This is the rear half of a sealed, board-mounted rotary switch: it holds five flush contacts of 0.2 mm strip, carries the rotor and closes the housing against wash water. From the rotor's axis and the contact floor (forward positive), the contacts lie at 2.1 to 3.4 mm radius, four pins drop at ±1.27 and ±3.81 mm, the common's lead slopes down behind to a pin 5.08 mm further back and 1.27 mm to the right, the board is 5.12 mm below, the housing's 10 mm square rim stands at 0.3 mm with an 8.4 mm opening (lower right corner cut by 1 mm), the rotor's back is at 1.1 mm with a 1.2 mm bore, its wiper sweeps 3.5 mm radius round a 2.2 mm hole, and a detent spring lies from 1.95 to 2.95 mm, its 0.8 mm inner corners centred 3.0 mm to each side and 3.13 mm up. A screwdriver pushes the rotor with 20 N; 300,000 are needed yearly, soldered at 260 °C.

Water must not creep along the leads, so glass-filled PBT is injection moulded round them. Eight 0.5 mm holes are left by mould pins that press the contacts flush; epoxy closes them later. A raised disc behind the plate keeps 0.85 mm of plastic behind the contacts.

The 7.4 mm well clears the wiper. In its middle a 1.8 mm ledge stops 0.1 mm short of the rotor's back and takes the push: 20 N / 1.36 mm² = 14.7 MPa. A 1.0 mm pivot above it guides the bore.

The spigot enters the housing with a pilot 0.05 mm small a side. Below it a band 0.2 mm too large a side melts into the wall during ultrasonic welding. The cut corner allows one way in only. Two round keepers of 0.75 mm radius hold the spring's corners but let them turn.

Behind, a middle rib encloses the common's lead. Two cheeks with feet on the board keep the push from tipping the switch.

CAD program (FreeCAD, mm):

```python
"""Base."""

import FreeCAD as App
import Part
from FreeCAD import Vector
from math import atan2, cos, radians, sin, tan

side, corner_r, edge_r = 10, 0.5, 0.12
base_depth = 1.1
ridge_out = 0.12
wall = 0.8
draft_angle = 0.5
room_side, room_r, room_depth, well_d = side - 2 * wall, 0.4, 2.7, 7.4
key_leg = 1  # one corner of room and spigot is cut off, so that the case closes one way only
backing_d, backing_h = 8.2, 0.25  # keeps a full wall behind the contacts
board_y = -side / 2 - ridge_out  # the board's face, on which the feet and the ridge round the housing's rim stand
back_z = -wall
seam_z = back_z + base_depth
room_z = seam_z + room_depth
weld_bite, weld_h, scarf, pilot_h, pilot_play = 0.2, 0.8, 0.1, 0.4, 0.05
trap_h = 0.3
band_z = seam_z + trap_h + scarf + weld_h
spigot_z = band_z + pilot_h
step = 36
end_play = 0.1
tip_r = 0.15
pivot_d = 1
pivot_l = 1.5
ledge_d = 1.8
star_r = 3.1
star_flank = 32
spring_t = 0.2
spring_w = 1
spring_bend_r = 0.8
spring_play = 0.05
nose_flank, nose_l, tail_l = 45, 1.55, 1.3
star_root_r = star_r * cos(radians(step / 2 + star_flank)) / cos(radians(star_flank))
pitch, pin_w, pin_t, pin_l, splay = 2.54, 0.5, 0.2, 3.4, 8
row_gap, inner_place, outer_place = 2 * pitch, 0.5, 1.5  # places are in pitches from the middle
contact_in, contact_out, contact_angle = 2.1, 3.4, 24
shoulder_w, shoulder_y, blank_r = 1.3, -4.5, 0.13  # anchors the pin in the plastic
ear_w, ear_x = 1, 4.3  # two ears anchor the common track; the left one runs on as its tie bar
lead_y, knee_y, lead_slope, lead_bend_r = 4.15, -2.8, 64, 0.6
backup_d, backup_at = 0.5, [(0.95, -2.8), (2.7, -1.95), (0.95, 2.6), (2.7, 0.7)]  # under pads and track
backup_spots = [(way * x, y) for x, y in backup_at for way in (1, -1)]
tip_y = -side / 2 - pin_l
support_w, support_depth, support_lift, heel_h, slope = 4.8, 6.6, 0.65, 1.7, 55
foot_from, foot_l = 4.05, 1.1
support_top, cheek_t, foot_w, rib_t, floor_t, lead_cover = 3.5, 0.8, 0.6, 1.2, 1.1, 0.4
under_y = support_lift - side / 2
jog_y = under_y + floor_t / 2
wiper_z = 1.1


def polar(r, angle):
    return r * cos(radians(angle)), r * sin(radians(angle))


def rounded_wire(points, radii):
    """Closed wire round the points, with each corner rounded to its own radius; 0 leaves it sharp."""
    corners = []
    for i, (corner, r) in enumerate(zip(points, radii)):
        to_last = (points[i - 1] - corner).normalize()
        to_next = (points[(i + 1) % len(points)] - corner).normalize()
        half = to_last.getAngle(to_next) / 2
        reach = r / tan(half)
        middle = corner + (to_last + to_next).normalize() * (r / sin(half) - r)
        corners.append((corner + to_last * reach, middle, corner + to_next * reach))
    edges = []
    for i, (start, middle, end) in enumerate(corners):
        edges.append(Part.LineSegment(corners[i - 1][2], start).toShape())
        if radii[i] > 0:
            edges.append(Part.Arc(start, middle, end).toShape())
    return Part.Wire(edges)


def drafted_block(width, length, height, centre, r=0):
    """Block on a centred rectangle, narrowing away from it; a negative height goes down."""
    wires = []
    for rise in (0, height):
        inset = abs(rise) * tan(radians(draft_angle))
        x, y = width / 2 - inset, length / 2 - inset
        points = [centre + Vector(u, v, rise) for u, v in ((x, y), (-x, y), (-x, -y), (x, -y))]
        wires.append(rounded_wire(points, [r - inset if r else 0] * 4))
    return Part.makeLoft(wires, True, True)


def drafted_disc(r, height, centre):
    """Round boss that narrows away from its centre; a negative height goes down."""
    end_r = r - abs(height) * tan(radians(draft_angle))
    return Part.makeCone(r, end_r, abs(height), centre, Vector(0, 0, 1 if height > 0 else -1))


def edges_at(solid, z):
    return [edge for edge in solid.Edges if all(abs(vertex.Z - z) < 1e-5 for vertex in edge.Vertexes)]


def side_profile(points):
    """Extrudes a profile, given in Y and Z, over the full width."""
    corners = [Vector(-side, y, z) for y, z in [*points, points[0]]]
    return Part.Face(Part.makePolygon(corners)).extrude(Vector(2 * side, 0, 0))


def room_outline(z, grow=0):
    """Face of the square of room and spigot with its key corner, grown so much a side."""
    half, key = room_side / 2 + grow, room_side / 2 - key_leg + grow * tan(radians(45 / 2))
    square = [(half, half), (-half, half), (-half, -half), (key, -half), (half, -key)]
    return Part.Face(rounded_wire([Vector(x, y, z) for x, y in square], [room_r + grow] * len(square)))


def spring_path():
    """Middle line of the detent spring as it sits, from one tail over the back to the other."""
    r = spring_bend_r + spring_t / 2
    nose_x = star_root_r + (r + spring_t / 2) / cos(radians(star_flank)) - r / cos(radians(nose_flank))
    (tail_x, tail_y), (kink_x, kink_y) = polar(tail_l, nose_flank - 90), polar(nose_l, 90 - nose_flank)
    right = [(nose_x + tail_x, tail_y), (nose_x, 0), (nose_x + kink_x, kink_y),
             (room_side / 2, room_side / 2 - room_depth * tan(radians(draft_angle)) - spring_play - spring_t / 2)]
    return right + [(-x, y) for x, y in reversed(right)]


def spring_corners():
    """Centres of the spring's two corner bends."""
    (kink_x, kink_y), (x, y), r = *spring_path()[2:4], spring_bend_r + spring_t / 2
    return [(way * (x - r / tan(atan2(y - kink_y, x - kink_x) / 2)), y - r) for way in (1, -1)]


def terminal_outline(place):
    """Contact pad, anchor and pin of one output."""
    x, first, last = place * pitch, place * step - contact_angle / 2 - 90, place * step + contact_angle / 2 - 90
    half_pin = [(shoulder_w / 2, shoulder_y), (pin_w / 2, shoulder_y), (pin_w / 2, tip_y)]
    return [polar(contact_out, last), polar(contact_in, last), polar(contact_in, first), polar(contact_out, first),
            *[(x - u, y) for u, y in half_pin], *[(x + u, y) for u, y in reversed(half_pin)]]


def output_terminal(place):
    outline = terminal_outline(place)
    radii = [0 if y == tip_y else blank_r for x, y in outline]
    blank = Part.Face(rounded_wire([Vector(x, y, 0) for x, y in outline], radii))
    return blank.extrude(Vector(0, 0, -pin_t))


def make_inner_terminal():
    return output_terminal(inner_place)


def make_outer_terminal():
    return output_terminal(outer_place)


def lead_z(y):
    """Middle of the common's splayed leg; it meets the board one row gap behind the outputs."""
    return -pin_t / 2 - row_gap + (y - board_y) * tan(radians(splay))


turn_z = lead_z(knee_y) + (lead_y - knee_y) / tan(radians(lead_slope))
lead_path = [(contact_out - pin_w, -pin_t / 2), (lead_y, -pin_t / 2), (lead_y, turn_z), (knee_y, lead_z(knee_y)),
             (tip_y, lead_z(tip_y))]


def strip(path, normal, width, bend_r):
    """Draws a strip along a path whose corners are bent to a middle radius: up one side and back down the other."""
    outline, radii = [], []
    for points in (path, path[::-1]):
        runs = [(b - a).normalize() for a, b in zip(points, points[1:])]
        edges = [normal.cross(run) * (width / 2) for run in runs]
        outline.append(points[0] + edges[0])
        radii.append(0)
        for i, corner in enumerate(points[1:-1]):
            inside = runs[i].cross(runs[i + 1]).dot(normal) > 0
            outline.append(corner + (edges[i] + edges[i + 1]) * (1 / (1 + runs[i].dot(runs[i + 1]))))
            radii.append(bend_r - width / 2 if inside else bend_r + width / 2)
        outline.append(points[-1] + edges[-1])
        radii.append(0)
    return Part.Face(rounded_wire(outline, radii))


def make_track():
    """The common's half ring over the pivot, with its ears."""
    root_x = (contact_out**2 - ear_w**2) ** 0.5
    outline = Part.Wire([
        Part.LineSegment(Vector(-side / 2, 0, 0), Vector(-contact_in, 0, 0)).toShape(),
        Part.Arc(Vector(-contact_in, 0, 0), Vector(0, contact_in, 0), Vector(contact_in, 0, 0)).toShape(),
        Part.LineSegment(Vector(contact_in, 0, 0), Vector(ear_x, 0, 0)).toShape(),
        Part.LineSegment(Vector(ear_x, 0, 0), Vector(ear_x, ear_w, 0)).toShape(),
        Part.LineSegment(Vector(ear_x, ear_w, 0), Vector(root_x, ear_w, 0)).toShape(),
        Part.Arc(Vector(root_x, ear_w, 0), Vector(0, contact_out, 0), Vector(-root_x, ear_w, 0)).toShape(),
        Part.LineSegment(Vector(-root_x, ear_w, 0), Vector(-side / 2, ear_w, 0)).toShape(),
        Part.LineSegment(Vector(-side / 2, ear_w, 0), Vector(-side / 2, 0, 0)).toShape(),
    ])
    track = Part.Face(outline).extrude(Vector(0, 0, -pin_t))
    corners = [edge for edge in track.Edges
               if edge.BoundBox.ZLength > pin_t / 2 and edge.BoundBox.XMin > -side / 2 + blank_r]
    return track.makeFillet(blank_r, corners)


def lead_outline(start, jog, end):
    """The common's lead runs along Y in the middle, and jogs over onto the board's grid."""
    x = inner_place * pitch
    path = [Vector(0, start, -side), Vector(0, jog, -side), Vector(x, jog, -side), Vector(x, end, -side)]
    return strip(path, Vector(0, 0, 1), pin_w, pin_w / 2 + blank_r)


def make_common_terminal():
    # Lead: back from the top of the track, down the support's rib, and out to the board
    path = [Vector(-pitch, y, z) for y, z in lead_path]
    lead = strip(path, Vector(1, 0, 0), pin_t, lead_bend_r + pin_t / 2).extrude(Vector(2 * pitch, 0, 0))
    lead = lead.common(lead_outline(side, jog_y, -side).extrude(Vector(0, 0, 2 * side)))
    return lead.fuse(make_track())


def terminals():
    outputs = [make_inner_terminal(), make_outer_terminal()]
    # the left outputs are mirror images of the right ones
    return [*outputs, *[output.mirror(Vector(0, 0, 0), Vector(1, 0, 0)) for output in outputs],
            make_common_terminal()]


def cheeks():
    """The support's two sloping sides, each with a foot that stands on the board."""
    rear_z = back_z - support_depth
    slope_run = (support_top - under_y - heel_h) / tan(radians(slope))
    profile = side_profile([(under_y, back_z), (under_y, rear_z), (under_y + heel_h, rear_z),
                            (support_top, rear_z + slope_run), (support_top, back_z)])
    foot_gap = support_w - foot_w - 2 * (foot_from + foot_l) * tan(radians(draft_angle))
    parts = []
    for way in (1, -1):
        centre = Vector(way * (support_w - cheek_t) / 2, 0, back_z)
        parts.append(drafted_block(cheek_t, 2 * side, -support_depth, centre).common(profile))
        corner = Vector(way * foot_gap / 2 - foot_w / 2, board_y, back_z - foot_from - foot_l)
        parts.append(Part.makeBox(foot_w, jog_y - board_y, foot_l, corner))
    return parts


def lead_rib():
    """Middle rib and floor of the support, which carry the common's lead."""
    rib = drafted_block(rib_t, 2 * side, -support_depth, Vector(0, 0, back_z))
    floor = drafted_block(support_w - cheek_t, 2 * floor_t, -support_depth, Vector(0, under_y, back_z))
    profile = side_profile([(under_y, back_z), *[(y, lead_z(y) - lead_cover) for y in (under_y, knee_y)],
                            (lead_y + lead_cover, turn_z - lead_cover / 2), (lead_y + lead_cover, back_z)])
    return rib.fuse(floor).common(profile)


pockets = True

# Plate, drafted both ways from the plane of the lead frame
front, back = [drafted_block(side, side, z + pin_t, Vector(0, 0, -pin_t), corner_r) for z in (seam_z, back_z)]
back = back.makeFillet(edge_r, edges_at(back, back_z))
base = front.fuse(back)
for part in [*cheeks(), lead_rib()]:
    base = base.fuse(part)

# Backing behind the contacts, and the holes of the mould's pins that clamp each contact to the floor's level
base = base.fuse(drafted_disc(backing_d / 2, -backing_h, Vector(0, 0, back_z)))
for x, y in backup_spots:
    base = base.cut(Part.makeCylinder(backup_d / 2, wall + backing_h, Vector(x, y, -pin_t / 2), Vector(0, 0, -1)))

# Spigot: weld band and pilot; the detent spring lies on its top
band = room_outline(seam_z, weld_bite).extrude(Vector(0, 0, band_z - seam_z))
band = band.makeChamfer(weld_bite, edges_at(band, band_z))
pilot = room_outline(band_z, -pilot_play).extrude(Vector(0, 0, pilot_h))
base = base.fuse(band).fuse(pilot)

# Keepers: the spring's corners turn on them as its back bows, but it cannot rock with the rotor
for x, y in spring_corners():
    keeper = drafted_disc(spring_bend_r - spring_play, spring_w, Vector(x, y, spigot_z))
    base = base.fuse(keeper.makeFillet(tip_r, edges_at(keeper, spigot_z + spring_w)))

# Contact well
base = base.cut(Part.makeCone(well_d / 2, well_d / 2 + room_z * tan(radians(draft_angle)), room_z))

# Ledge that takes the screwdriver's push, and the pivot
ledge = drafted_disc(ledge_d / 2, wiper_z - end_play, Vector(0, 0, 0))
pivot = drafted_disc(pivot_d / 2, pivot_l, Vector(0, 0, wiper_z - end_play))
pivot = pivot.makeFillet(tip_r, edges_at(pivot, wiper_z - end_play + pivot_l))
base = base.fuse(ledge).fuse(pivot)

if pockets:
    for terminal in terminals():
        base = base.cut(terminal)

result = base.removeSplitter()
Part.show(result)
```
